- Three equal solenoid valves stand side by side in a pump unit, under one flat steel clamp plate. This part lies between plate and valves, so that all three are held although their heights differ by a few tenths of a millimetre.
- Valves: each 18 mm wide, 22 mm apart centre to centre, so 62 mm over all; their top faces are 30 mm long.
- Plate: 12 mm wide, 82 mm long, centred on the middle valve, with screws 36 mm to either side. Screwed down, its underside is 2 mm above the valves.
- It should stay on the plate while the plate is being fitted.
- 20,000 a year, in air warmed by the pump.

A bare plate would clamp the tallest valve and leave the others loose. Spring fingers on the plate would cure that but need a forming tool. A strip of foam does it for the price of a cut.

The foam is 3 mm thick in a 2 mm gap, so it is squeezed by a third. A valve that is 0.3 mm low still sees 0.7 mm of squeeze.

The strip is 62 mm long, which reaches from the outer edge of the first valve to that of the last and stops 5 mm short of the screws' axes. It is 12 mm wide, like the plate. Self-adhesive foam holds it to the plate during assembly. The outline is a plain rectangle with 1 mm corners, cut on a steel-rule die.

The part in build123d (millimetres):

```python
"""Valve pad."""

from build123d import *

PLATE_WIDTH = 12
PAD_SHEET = 3
PAD_LENGTH = 62


def blank(outline):
    """The flat piece from its corners (x, y) or (x, y, radius)."""
    with BuildSketch() as sketch:
        with BuildLine():
            Polyline(*[corner[:2] for corner in outline], close=True)
        make_face()
        for x, y, radius in (corner for corner in outline if len(corner) == 3):
            fillet(sketch.vertices().sort_by_distance((x, y, 0))[0], radius)
    return sketch.face()


def pad_outline(length):
    return [(sx * length / 2, sy * PLATE_WIDTH / 2, 1) for sx, sy in ((-1, -1), (1, -1), (1, 1), (-1, 1))]


length = PAD_LENGTH

face = blank(pad_outline(length))
with BuildPart() as pad:
    with BuildSketch():
        add(face)
    extrude(amount=PAD_SHEET)

result = pad.part
```
